Design the mount that holds the motor behind the drive housing of a transfer switch and leads its wires forward. 8,000 a year, in a closed indoor cabinet.

Datum: motor axis and the housing's back face; x right, y up, depths backward. The motor is 63 across, 128 long and 1.7 kg, and stalls at 0.6 N m. Its face must stand at depth 8. It has a boss 25 across and 2 high, and four M5 threads on a 50 mm circle, at 45 degrees to the axes. Its pinion meshes inside the housing, so it must be well centred; the mesh is set 0.15 wide for the mount's play.

The housing, 3 thick, has a 30.1 hole on the motor axis and 3.3 holes, for 2.9 x 9.5 tapping screws from the front, at (-29, 41), (10, 42), (-29, -33) and (30, -33). A gear axle's boss, 9.6 across, stands 4.5 out of its back at (-28, -16.8). Three leads leave the motor's side at depth 109, 42 degrees above the right-hand horizontal, and enter the housing at (27, 38). The front half of the rating plate, on the motor's right side at depth 11 to 38, should be visible.

A case wall stands at x -37; the housing ends at x 38.5 and y 50.5.

Centring comes first, because the pinion's mesh depends on it. One hollow spigot does it: 30 outside at its root, standing 2.5 into the housing's hole, and 25.3 inside at its mouth. Draft makes it 29.9 across in the hole and 25.1 inside over the motor's boss, so the motor can stand 0.1 + 0.05 = 0.15 off centre, which is what the mesh is set for.

The motor bolts to a web 3 thick at depth 8. Its weight hangs about 64 mm behind that: 17 N x 0.064 m = 1.1 N m. Box walls 3 thick and 40 deep stiffen the web, and four screw bosses spread the load over 59 x 75 mm. The left wall stands 1 mm clear of the case. The web stands 0.5 behind the axle's boss, and the left wall passes that boss by 0.15.

The leads come out near the motor's rear, so a duct runs back to depth 123, past their exit. It is open along its underside, where the leads enter. That underside slopes, so the mould's core can form the duct and shut off against the other half without a slide. A window 18 x 35 in the right wall shows the front 16 mm of the rating plate. The window does need a slide, drawn out to the right.

PA6-GF30 is stiff enough to carry the motor, and the V0 grade suits a part round the motor's wiring. Injection moulding makes mount, hood and duct as one piece.

The model, in CadQuery:

```python
"""Motor hood. Carries the motor; the long arm is the duct for its leads. Origin in the housing's back face, 84 left of the motor's axis; z runs forward, so depths are negative."""

import math
import cadquery as cq

DRAFT = 0.5
DEEP_DRAFT = 1
BOSS_ROOT = 0.8
SMALL_PILOT = 2.4
DRIVE_CORNER = 1.2
MOTOR_X = 84
MOTOR_FACE = -8
MOTOR = 63
MOTOR_BOSS = 25
MOTOR_CIRCLE = 50
HOOD_SPIGOT = 30
HOOD_LEFT, HOOD_RIGHT, HOOD_BOTTOM, HOOD_TOP, HOOD_BACK = 48, 121.3, -40, 49, -40
DUCT_LEFT, DUCT_BACK, DUCT_BOTTOM, DUCT_WALL = 100, -123, (23, 28.5), 2.2
DUCT_CORNER = 7  # inside, beside the motor
HOOD_WALL, HOOD_WINDOW = 3, (-27, MOTOR_FACE - 1, -17.5, 17.5)  # the window, in z and y, shows the motor's plate
HOOD_SCREWS = [(55, 41), (94, 42), (55, -33), (114, -33)]


def polar(radius, angle, centre=(0, 0)):
    return (centre[0] + radius * math.cos(math.radians(angle)), centre[1] + radius * math.sin(math.radians(angle)))


MOTOR_AT = (MOTOR_X, 0)
MOTOR_HOLES = [polar(MOTOR_CIRCLE / 2, 45 + 90 * k) for k in range(4)]
MOTOR_SCREWS = [(MOTOR_X + x, y) for x, y in MOTOR_HOLES]


def block(x0, x1, y0, y1, start, end, radius, draft):
    sketch = cq.Sketch().rect(x1 - x0, y1 - y0).vertices().fillet(radius)
    centre = ((x0 + x1) / 2, (y0 + y1) / 2, start)
    return cq.Workplane("XY", origin=centre).placeSketch(sketch).extrude(end - start, taper=draft)


def posts(places, diameter, start, end, draft=0):
    return cq.Workplane("XY", origin=(0, 0, start)).pushPoints(places).circle(diameter / 2).extrude(end - start, taper=draft)


def bosses(part, places, diameter, start, end, draft=DRAFT):
    """Drafted posts whose roots are rounded into the wall at start."""
    radius, long, slope = diameter / 2, end - start, math.radians(draft)
    root = BOSS_ROOT * math.tan(math.pi / 4 - slope / 2)  # from the corner to either end of the rounding
    foot = radius + root
    for x, y in places:
        boss = (
            cq.Workplane("XZ", origin=(x, y, start))
            .moveTo(0, -1)
            .lineTo(foot, -1)
            .lineTo(foot, 0)
            .threePointArc(
                polar(BOSS_ROOT, 225 + draft / 2, (foot, BOSS_ROOT)),
                (radius - root * math.sin(slope), root * math.cos(slope)),
            )
            .lineTo(radius - long * math.tan(slope), long)
            .lineTo(0, long)
            .close()
            .revolve(360, (0, 0, 0), (0, 1, 0))
        )
        part = part.union(boss)
    return part


def duct_underside():
    return (
        cq.Workplane("YZ", origin=(DUCT_LEFT, 0, 0))
        .polyline([(0, HOOD_BACK), (DUCT_BOTTOM[0], HOOD_BACK), (DUCT_BOTTOM[1], DUCT_BACK), (0, DUCT_BACK)])
        .close()
        .extrude(HOOD_RIGHT - DUCT_LEFT)
    )


def duct_room():
    """The way of the motor leads. One corner keeps a wall's width from the motor, so that it opens only on the duct's sloping underside."""
    left, right, bottom, top = DUCT_LEFT + DUCT_WALL, HOOD_RIGHT - DUCT_WALL, DUCT_BOTTOM[0] - 1, HOOD_TOP - DUCT_WALL
    corners = [(left, top), (left, bottom + DUCT_CORNER), (left + DUCT_CORNER, bottom), (right, bottom), (right, top)]
    sketch = cq.Sketch().polygon(corners + corners[:1]).vertices().fillet(3.5)
    return (
        cq.Workplane("XY")
        .placeSketch(sketch)
        .extrude(DUCT_BACK + HOOD_WALL, taper=DEEP_DRAFT)
        .faces("<Z")
        .edges()
        .fillet(1)
    )


wall, flange = HOOD_WALL, MOTOR_FACE + HOOD_WALL
hood = block(HOOD_LEFT, HOOD_RIGHT, HOOD_BOTTOM, HOOD_TOP, 0, HOOD_BACK, 2.5, DRAFT)
for start, end in ((0, flange), (HOOD_BACK, MOTOR_FACE)):
    hood = hood.cut(block(HOOD_LEFT + wall, HOOD_RIGHT - wall, HOOD_BOTTOM + wall, HOOD_TOP - wall, start, end, 1.5, DRAFT))
hood = hood.union(block(DUCT_LEFT, HOOD_RIGHT, DUCT_BOTTOM[0] - 3, HOOD_TOP, 0, DUCT_BACK, 2.5, DRAFT))

# Upright inside corners where the duct meets the top and right walls
x, y = HOOD_RIGHT - wall, HOOD_TOP - wall
duct_y = DUCT_BOTTOM[0] - 3
hood = hood.edges(
    cq.selectors.BoxSelector((DUCT_LEFT - 0.6, y - 0.6, HOOD_BACK + 1), (DUCT_LEFT + 0.6, y + 0.6, -0.5))
    + cq.selectors.BoxSelector((x - 0.6, duct_y - 0.6, HOOD_BACK + 1), (x + 0.6, duct_y + 0.6, -0.5))
).fillet(DRIVE_CORNER)

# Both sides of the flange, all round
hood = (
    hood.edges()
    .filter(lambda e: min(abs(e.Center().z - flange), abs(e.Center().z - MOTOR_FACE)) < 0.001)
    .fillet(BOSS_ROOT)
)

hood = hood.cut(duct_underside()).cut(duct_room())
hood = hood.cut(posts([MOTOR_AT], MOTOR + 2.6, DUCT_BACK, MOTOR_FACE, DRAFT))

z0, z1, y0, y1 = HOOD_WINDOW
window = (
    cq.Workplane("YZ", origin=(HOOD_RIGHT - wall - 0.5, (y0 + y1) / 2, (z0 + z1) / 2))
    .rect(y1 - y0, z1 - z0)
    .extrude(wall + 1.5)
    .edges("|X")
    .fillet(3)
)
hood = hood.cut(window)

# Motor seat and screw bosses
hood = hood.cut(posts(MOTOR_SCREWS, 11, 0, flange, DRAFT))
hood = bosses(hood, [MOTOR_AT], HOOD_SPIGOT, flange, 2.5)
hood = hood.cut(posts([MOTOR_AT], MOTOR_BOSS + 0.3, 2.5, MOTOR_FACE, DRAFT))
hood = hood.cut(posts(MOTOR_SCREWS, 5.5, MOTOR_FACE, flange))
hood = bosses(hood, HOOD_SCREWS, 6.5, flange, 0)
hood = hood.cut(posts(HOOD_SCREWS, SMALL_PILOT, 0, MOTOR_FACE))

result = hood
```
